Front cover over the knee of a prosthetic leg, on which the wearer also kneels: up to 1,226 N. Datum: knee axis; x across, y forward, z up; mm.

- It continues the skin of the frame below. Front at y 56, 58 and 55.5, half width 34.5, 35.5 and 34, at z -26, 0 and 16.
- The frame offers a ledge at z -35, an upright face at y 43 up to z -24, and a top edge at z -24.
- Two M3 threads in that face, at x ±24.5, z -29.5, 9.5 deep.
- A tongue of the frame, 36 wide and up to z 19, stands 2.4 inside the skin to back the cover.
- The thigh part swings behind the tongue, within x ±29. The frame's ears reach forward to y 26. Stay below z 25.
- Rain, -10 to 50 °C. 300 a year.

A doubly curved skin at 300 a year does not pay for a mould, so it is printed in PA12, which is tough enough for knocks.

The wall is 2 mm. That leaves 0.4 mm to the frame's tongue: under a kneeling wearer the cap gives by that much, and the tongue then takes the load. The cap need not be strong by itself.

Below the frame's top edge the sides are solid outside x ±18.5, clear of the tongue. These blocks take the two M3 × 12 screws. Each head is sunk in a 6.4 mm counterbore with 4 mm of nylon under it, which leaves 8 mm of screw in the frame. The edges stand 0.5 mm off the frame, so that printing tolerance does not show as a clash. The upper rear corner is rounded to 12 mm, and the top ends at z 22.

CAD program (CadQuery, mm):

```python
"""Knee cap. In this program the knee axis lies at y -11, z 460."""

from math import cos, radians, sin, sqrt
import cadquery as cq

SHIN = [(210, 22, -22, 22, 0, 2, 2), (250, 24.5, -29.5, 25, 0, 2.3, 2.1), (290, 25, -34, 29.5, -3, 2.3, 2), (325, 26, -40, 33, -7, 2.4, 2.2),
        (360, 28, -45, 37, -9, 2.7, 2.1), (388, 29, -45, 39, -8, 2.7, 2.2), (410, 31.5, -44, 41.5, 0, 2.5, 2.5), (434, 34.5, -42, 45, 8, 2.2, 2.9),
        (460, 35.5, -42, 47, 11, 2.1, 3.1), (476, 34, -40, 44.5, 10, 2.1, 2.8), (490, 29, -34, 37, 7, 2.1, 2.4)]
FRAME_TOP = 436
KNEE_CAP_Y, KNEE_CAP_SEAT, KNEE_CAP_Z, KNEE_CAP_TOP, KNEE_CAP_SCREW_X = 19, 32, 425, 482, 24.5
GUARD_HALF = 18
COVER_WALL = 2
SEAM = 0.5
COVER_GRIP = 4
HEAD_ROOM_D = 6.4


def oval(z, half, v0, v1, mid, n0, n1):
    """A closed section at height z, widest at y = mid; n is its fullness on each side (2 an ellipse)."""
    points = []
    for k in range(24):
        c, s = cos(radians(15 * k - 90)), sin(radians(15 * k - 90))
        n, high = (n1, v1 - mid) if s > 0 else (n0, mid - v0)
        r = (abs(c) ** n + abs(s) ** n) ** (-1 / n)
        points.append(cq.Vector(half * r * c, mid + high * r * s, z))
    return cq.Wire.assembleEdges([cq.Edge.makeSpline(points, periodic=True, parameters=list(range(25)))])


def even(rows, count, sizes=4):
    """Rows at even steps, on curves that pass through the given ones and never overshoot them."""
    steps = [sqrt(sum((v - u) ** 2 for u, v in zip(a[:sizes], b[:sizes]))) for a, b in zip(rows, rows[1:])]
    rates = [[(v - u) / h for u, v in zip(a, b)] for a, b, h in zip(rows, rows[1:], steps)]
    slopes = [rates[0], *([2 * p * q / (p + q) if p * q > 0 else 0 for p, q in zip(a, b)] for a, b in zip(rates, rates[1:])), rates[-1]]
    out = []
    for i in range(count):
        s, k = i * sum(steps) / (count - 1), 0
        while k < len(steps) - 1 and s > steps[k]:
            s, k = s - steps[k], k + 1
        t, h = s / steps[k], steps[k]
        out.append([(1 + 2 * t) * (1 - t) ** 2 * a + t * (1 - t) ** 2 * h * p + t * t * (3 - 2 * t) * b + t * t * (t - 1) * h * q
                    for a, b, p, q in zip(rows[k], rows[k + 1], slopes[k], slopes[k + 1])])
    return out


def shin_body(wall=0.0):
    """The skin of frame, knee cap and electronics cover, or the room that lies a wall inside it."""
    sections = [oval(z, half - wall, rear + wall, front - wall, mid, n0, n1) for z, half, rear, front, mid, n0, n1 in even(SHIN, 20)]
    return cq.Workplane(obj=cq.Solid.makeLoft(sections))


FAR = 60
KNEE_CAP_SCREW_Z = (KNEE_CAP_Z + FRAME_TOP) / 2

skin, room = shin_body(), shin_body(COVER_WALL)
low, step = KNEE_CAP_Z + SEAM, FRAME_TOP + SEAM

# a block for each screw
blocks = (
    cq.Workplane("XY", origin=(0, 0, FRAME_TOP - 1 - FAR))
    .pushPoints([(side * (GUARD_HALF + SEAM + FAR / 2), 0) for side in (1, -1)])
    .box(FAR, 2 * FAR, FAR, centered=(True, True, False))
)
hollow = room.cut(blocks)

profile = (
    cq.Workplane("YZ")
    .moveTo(KNEE_CAP_SEAT, low)
    .lineTo(FAR, low)
    .lineTo(FAR, KNEE_CAP_TOP)
    .lineTo(KNEE_CAP_Y + 12, KNEE_CAP_TOP)
    .tangentArcPoint((KNEE_CAP_Y, KNEE_CAP_TOP - 12), relative=False)
    .lineTo(KNEE_CAP_Y, step)
    .lineTo(KNEE_CAP_SEAT, step)
    .close()
    .extrude(FAR, both=True)
)

result = (
    skin.intersect(profile)
    .cut(hollow)
    .copyWorkplane(cq.Workplane("ZX", origin=(0, FAR, KNEE_CAP_SCREW_Z)))
    .pushPoints([(0, KNEE_CAP_SCREW_X), (0, -KNEE_CAP_SCREW_X)])
    .cboreHole(2 * 1.7, HEAD_ROOM_D, FAR - KNEE_CAP_SEAT - COVER_GRIP, FAR)
)
```
